- Air outlet in the front wall of a pump unit, into which a hose plug is snapped daily.
- Datum: the mouth plane, on which the plug's flange lands; depths run inwards.
- Plug: a nose 7.6 mm across and 11.5 mm long, with a 5.5 x 1.5 mm O-ring on a 5.5 mm groove floor, 7 mm deep. Two opposite hooks, 6 mm wide, reach in to a radius of 5.9 mm, between about 2 and 4 mm behind the mouth. The plug must be able to turn.
- Wall: outer face 6.8 mm behind the mouth, 2.2 mm thick, with an 11.6 mm hole. The wall is split through the hole's centre; the lower half leans inwards by 4°, the upper by 1.5°.
- Inside, a 6 x 3 mm silicone tube ends 24.3 mm behind the mouth.
- Pressure: -50 to 90 kPa, which pushes the plug out with up to 4.4 N.
- 20,000 a year.

A plug that slides and turns here every day asks for acetal, which is slippery and wears little. I mould the socket as one round body.

Its bore is 7.9 mm at the O-ring. From the groove floor that leaves 1.2 mm for a 1.5 mm cord, a squeeze of 20%. A slide forms the bore, so no parting line crosses the seal. The mouth is chamfered to lead the ring in.

Round the mouth runs a bead 13 mm across and 1.8 mm wide, with a groove behind it. The hooks catch there at any angle, so the hose can swivel.

Two flanges, 15.5 mm across, trap the socket between the halves of the wall, with no screw or glue. They stand about 3.2 mm apart for a 2.2 mm wall, because the lower half leans away by 0.5 mm over the flange's radius.

At the rear a 4.2 mm barb grips the 3 mm tube. The passage through it is at least 2.2 mm wide.

The model, in FreeCAD:

```python
"""Air socket. Two flanges trap it between the shells, and the plug catches behind the bead at its mouth, which is the origin."""

import math
import FreeCAD as App
import Part
from FreeCAD import Vector

WALL = 2.2
BARB_D = 5.6
BARB_LENGTH = 6.5
UNIT_X = 132
NOZZLE_D = 4.2
NOZZLE_BORE = 2.4
NOZZLE_LENGTH = 6
LINK_D = 6
LINK_LENGTH = 14
TEE_AT = (10, 20)
TEE_ARM = 3.5
SOCKET_BORE, SOCKET_DEPTH, SOCKET_NECK, SOCKET_FLANGE, FLANGE_T = 7.9, 13, 11.5, 15.5, 2
SOCKET_NOSE, BEAD_R, BEAD_T = 4.8, 6.5, 1.8
ORING_X = -7
CATCH = 0.6
MOUTH_X = UNIT_X / 2 + FLANGE_T + SOCKET_NOSE
SOCKET_LENGTH = MOUTH_X - TEE_AT[0] - 3 * TEE_ARM - 2 * LINK_LENGTH


def turned(points):
    """A solid turned about the x axis from its (x, radius) profile."""
    wire = Part.makePolygon([Vector(x, r, 0) for x, r in points + points[:1]])
    return Part.Face(wire).revolve(Vector(0, 0, 0), Vector(1, 0, 0), 360)


def barb(d=BARB_D, length=BARB_LENGTH, sunk=1.5):
    """A hose barb along +x from its root, sunk into the wall that carries it."""
    return turned([(-sunk, 0), (length, 0), (length, d / 2 - 0.3), (length - 2.5, d / 2), (length - 3, d / 2 - 0.2), (-sunk, d / 2 - 0.2)])


def post(d, z0, z1, draft=1):
    """A round post or hole that is d across at z1, and grows by its draft toward z0."""
    grown = d / 2 + abs(z1 - z0) * math.tan(math.radians(draft))
    radii = (grown, d / 2) if z0 < z1 else (d / 2, grown)
    return Part.makeCone(*radii, abs(z1 - z0), Vector(0, 0, min(z0, z1)))


def socket_r(x):
    return SOCKET_BORE / 2 + (x - ORING_X) * math.tan(math.radians(0.55))


outer, neck, flange = -SOCKET_NOSE, SOCKET_NECK / 2, SOCKET_FLANGE / 2
inner, groove = outer - FLANGE_T - WALL - 0.8, BEAD_R - CATCH - 0.4
socket = turned([
    (-SOCKET_LENGTH, 0), (-SOCKET_DEPTH, 0), (-SOCKET_DEPTH, socket_r(-SOCKET_DEPTH)), (-1.2, socket_r(-1.2)), (0, SOCKET_BORE / 2 + 0.6),
    (0, BEAD_R - 0.5), (-0.6, BEAD_R), (-BEAD_T, BEAD_R), (-BEAD_T - 0.05, groove), (outer, groove), (outer - 0.05, flange - 0.6), (outer - 0.6, flange),
    (outer - FLANGE_T + 0.2, flange), (outer - FLANGE_T + 0.15, neck), (inner + 0.15, neck), (inner, flange), (inner - FLANGE_T + 0.2, flange),
    (inner - FLANGE_T, neck), (-SOCKET_DEPTH - 0.6, neck), (-SOCKET_DEPTH - 1.8, LINK_D / 2), (-SOCKET_LENGTH, LINK_D / 2 - 0.1),
])
nozzle = barb(NOZZLE_D, NOZZLE_LENGTH)
nozzle.Placement = App.Placement(Vector(-SOCKET_LENGTH, 0, 0), App.Rotation(Vector(0, 0, 1), 180))
socket = socket.fuse(nozzle).removeSplitter()
bore = post(NOZZLE_BORE - 0.2, -SOCKET_DEPTH + 1, -SOCKET_LENGTH - NOZZLE_LENGTH, 0.55)
bore.rotate(Vector(0, 0, 0), Vector(0, 1, 0), 90)
socket = socket.cut(bore).removeSplitter()

result = socket
Part.show(result)
```
